Design the sheet for the stator core of a 12-coil, 8-pole servo motor. The finished stack is 80.5 mm long.

Everything is measured from the shaft axis. The rotor turning inside is 64.6 mm across. The housing's bore is 119.8 mm and is to grip the stack by 0.2 mm. A groove in that bore, 4.3 mm wide and reaching out to 62.3 mm radius, has to clock the stack; it lies 15° from the middle of the nearest tooth. Each tooth carries one coil of 30 turns of 1.12 mm wire, laid by a needle through the slot's mouth, over slot paper 0.25 mm thick on each flank. For 8 mm at each end of the stack a plastic insulator laps over the paper, and the two take about 1.6 mm on each flank.

The field alternates at up to 333 Hz. Peak torque is 22 N m. The stack has to be one solid block before winding. With 4,000 motors and a stack of thin sheets, expect close to a million pieces a year.

At 333 Hz thick sheet would heat from eddy currents, so I take M270-35A at 0.35 mm; 230 sheets make 80.5 mm. The number wanted pays for a progressive die. The strip carries a bonding varnish that turns the stack into one block.

The outside is 120 mm for the 0.2 mm grip. The 66 mm bore leaves 0.7 mm to the rotor.

The teeth are 9.5 mm wide with parallel flanks, so the flux meets the same section all along and the coil sits on a straight core. Half of a tooth's flux turns each way into the yoke, which is 7.2 mm at its thinnest, more than the 4.75 mm of half a tooth. The slot mouths are 3 mm wide for needle and wire.

A tab 4 mm wide and 2 mm high runs in the housing's groove. It sits behind the middle of a slot and clocks the stack without a pin.

The model, in FreeCAD:

```python
"""Stator lamination."""

import FreeCAD as App
import Part
from FreeCAD import Vector
from math import cos, radians, sin, tan

STATOR_D, STATOR_BORE = 120, 66
SHEET_T = 0.35
TEETH, FIRST_TOOTH = 12, 15
TOOTH_W, SHOE_AT, YOKE_AT, SLOT_MOUTH, SLOT_R = 9.5, 35, 51, 3, 0.4
HALF_PITCH = 180 / TEETH
TAB_W = 4
TAB_H = 2
TAB_ANGLE = -30
TAB_R = 0.5


def polar(r, angle):
    return (r * cos(radians(angle)), r * sin(radians(angle)))


def turn(point, angle):
    c, s = polar(1, angle)
    return (point[0] * c - point[1] * s, point[0] * s + point[1] * c)


def slot_corners():
    """One slot, between the teeth at -HALF_PITCH and +HALF_PITCH, from the bore round to the bore."""
    def mouth(u):
        return (u, u * tan(radians(HALF_PITCH)) - SLOT_MOUTH / 2 / cos(radians(HALF_PITCH)))
    side = [turn(p, -HALF_PITCH) for p in (mouth(STATOR_BORE / 2 - 3), mouth(SHOE_AT), (SHOE_AT, TOOTH_W / 2), (YOKE_AT, TOOTH_W / 2))]
    return [*side, (YOKE_AT / cos(radians(HALF_PITCH)), 0), *[(x, -y) for x, y in side[::-1]]]


def upright_edges(shape):
    return [e for e in shape.Edges if e.BoundBox.ZLength > SHEET_T / 2]


origin, z_axis = Vector(0, 0, 0), Vector(0, 0, 1)

points = [Vector(x, y, 0) for x, y in slot_corners()]
slot = Part.Face(Part.makePolygon(points + points[:1])).extrude(Vector(0, 0, SHEET_T))
slot = slot.makeFillet(SLOT_R, [e for e in upright_edges(slot) if abs(e.CenterOfMass.y) > SLOT_MOUTH])

tab = Part.makeBox(2 * TAB_H, TAB_W, SHEET_T, Vector(STATOR_D / 2 - TAB_H, -TAB_W / 2, 0))
tab = tab.makeFillet(TAB_R, upright_edges(tab))

sheet = Part.makeCylinder(STATOR_D / 2, SHEET_T).cut(Part.makeCylinder(STATOR_BORE / 2, SHEET_T))
sheet = sheet.fuse(tab).removeSplitter()
sheet = sheet.rotated(origin, z_axis, TAB_ANGLE - FIRST_TOOTH)
sheet = sheet.cut([slot.rotated(origin, z_axis, HALF_PITCH + i * 360 / TEETH) for i in range(TEETH)])

result = sheet.removeSplitter()
Part.show(result)
```
